To the right of an organ's lower manual the case needs a blank top, about level with the white keys at z 70, that can take a 60 N hand. With x back from the key fronts, y toward the bass and z up from the stand (mm), the space runs from the last key at y −681.5 to a wooden cheek at y −863, and under a rail whose lower edge is at z 73 from x 143 back. In front there is a ledge at z 41, x 8 to 27. The cheek already carries two shoulder screws, 4 mm thick for 1.6 mm under 7 mm heads, at x 65 and 142, z 49, which cannot be reached once the top is on. The steel floor, at z 10.2, has a hole for an M3 screw from below at x 110, y −674.5. Yearly need: 600.

Since the cheek screws cannot be reached afterwards, the plate has to hook onto them. It is 1.2 mm DC01 steel, laser cut, bent and powder coated: a top at z 72 with a 31 mm skirt down each side.

The cheek-side skirt has two slots, 4.4 mm high. The plate goes in 12 mm forward, drops over the front screw and slides back onto both; the rear slot is open at the back edge. A 30 mm wide leg runs from the other skirt to the floor, where its foot holds a clinched nut. One screw from below stops the plate sliding out again.

The front slopes back at 30° and ends on the ledge. The top is 180.5 mm wide, 1 mm clear of the keys and 1 mm below the rail. Taken as a simple strip across the skirts, it bends about 1.6 mm under 60 N.

The model, in CadQuery:

```python
"""Treble plate. A top with a raked front and two skirts; the skirt at the keys runs down to the floor as a leg."""

from math import cos, radians, sin, tan
import cadquery as cq

T, R = 1.2, 1.2  # thickness, inside radius
BEND = T + R
FLANGE = 15
M3_CLINCH = 4.2
TREBLE_END = -863  # inner face of the cheek
PAN_Z = 9
FLOOR_Z = PAN_Z + T
LEDGE_Z = 41
OCTAVE = 164.5
WHITE = OCTAVE / 7
SPAN = 4 * OCTAVE + WHITE
PANEL_RAKE, PANEL_SKIRT, PANEL_SCREW_DROP, PANEL_GAP = 30, 31, 23, 1
LEG_X, LEG_WIDTH = 110, 30
SHOULDER_D, PANEL_SLIDE = 4, 12  # the plate slides back onto two shoulder screws in the cheek

front, rear, top, keys_y, cheek_y, ledge = 0, 150, 72, -SPAN - PANEL_GAP, TREBLE_END, LEDGE_Z
low_y, high_y = cheek_y, keys_y
width, mid_y = high_y - low_y, (low_y + high_y) / 2
rake, bottom = tan(radians(PANEL_RAKE)), top - PANEL_SKIRT
nose = front + BEND * tan(radians(45 + PANEL_RAKE / 2)) + 1
drop = top - ledge

# top and skirts
channel = cq.Workplane("YZ", origin=(nose, mid_y, bottom))
inside = (
    channel.rect(width - 2 * T, 2 * (PANEL_SKIRT - T))
    .extrude(rear - nose)
    .edges("|X and >Z")
    .fillet(R)
)
panel = (
    channel.center(0, PANEL_SKIRT / 2)
    .rect(width, PANEL_SKIRT)
    .extrude(rear - nose)
    .edges("|X and >Z")
    .fillet(BEND)
    .cut(inside)
)

# the skirts follow the front
front_cut = (
    cq.Workplane("XZ", origin=(0, mid_y, 0))
    .polyline([(nose, top - BEND - 2), (nose + rake * (drop - BEND - 2), ledge), (nose, ledge)])
    .close()
    .extrude(width, both=True)
)
panel = panel.cut(front_cut)

# raked front
angle = radians(PANEL_RAKE)
corner_x = front + T * tan(radians(45 + PANEL_RAKE / 2))
toe_x = front + rake * drop
raked_front = (
    cq.Workplane("XZ", origin=(0, high_y - BEND, 0))
    .polyline([
        (nose + 5, top),
        (front, top),
        (toe_x, ledge),
        (toe_x + T * cos(angle), ledge + T * sin(angle)),
        (corner_x, top - T),
        (nose + 5, top - T),
    ])
    .close()
    .extrude(width - 2 * BEND)
    .edges("|Y and <X")
    .fillet(BEND)
    .edges("|Y")
    .edges(cq.selectors.NearestToPointSelector((corner_x, mid_y, top - T)))
    .fillet(R)
)
panel = panel.union(raked_front)

# leg
leg = (
    cq.Workplane("YZ", origin=(LEG_X - LEG_WIDTH / 2, 0, 0))
    .polyline([
        (keys_y + FLANGE, FLOOR_Z + T),
        (keys_y, FLOOR_Z + T),
        (keys_y, bottom),
        (keys_y - T, bottom),
        (keys_y - T, FLOOR_Z),
        (keys_y + FLANGE, FLOOR_Z),
    ])
    .close()
    .extrude(LEG_WIDTH)
    .edges("|X and <Y and <Z")
    .fillet(BEND)
    .edges("|X")
    .edges(cq.selectors.NearestToPointSelector((LEG_X, keys_y, FLOOR_Z + T)))
    .fillet(R)
)
leg_hole = cq.Workplane("XY", origin=(LEG_X, keys_y + 8, PAN_Z)).circle(M3_CLINCH / 2).extrude(5)
panel = panel.union(leg).cut(leg_hole)

# bayonet slots for the shoulder screws
half = SHOULDER_D / 2 + 0.2
z = top - PANEL_SCREW_DROP
for x in (front + 65, rear - 8):
    slot = (
        cq.Workplane("XZ", origin=(0, cheek_y, 0))
        .polyline([
            (x - half - 0.5, z - half),
            (x - half - 0.5, z + half),
            (x + PANEL_SLIDE + 3, z + half),
            (x + PANEL_SLIDE + 3, bottom),
            (x + PANEL_SLIDE - 3, bottom),
            (x + PANEL_SLIDE - 3, z - half),
        ])
        .close()
        .extrude(T, both=True)
    )
    panel = panel.cut(slot)

result = panel
```
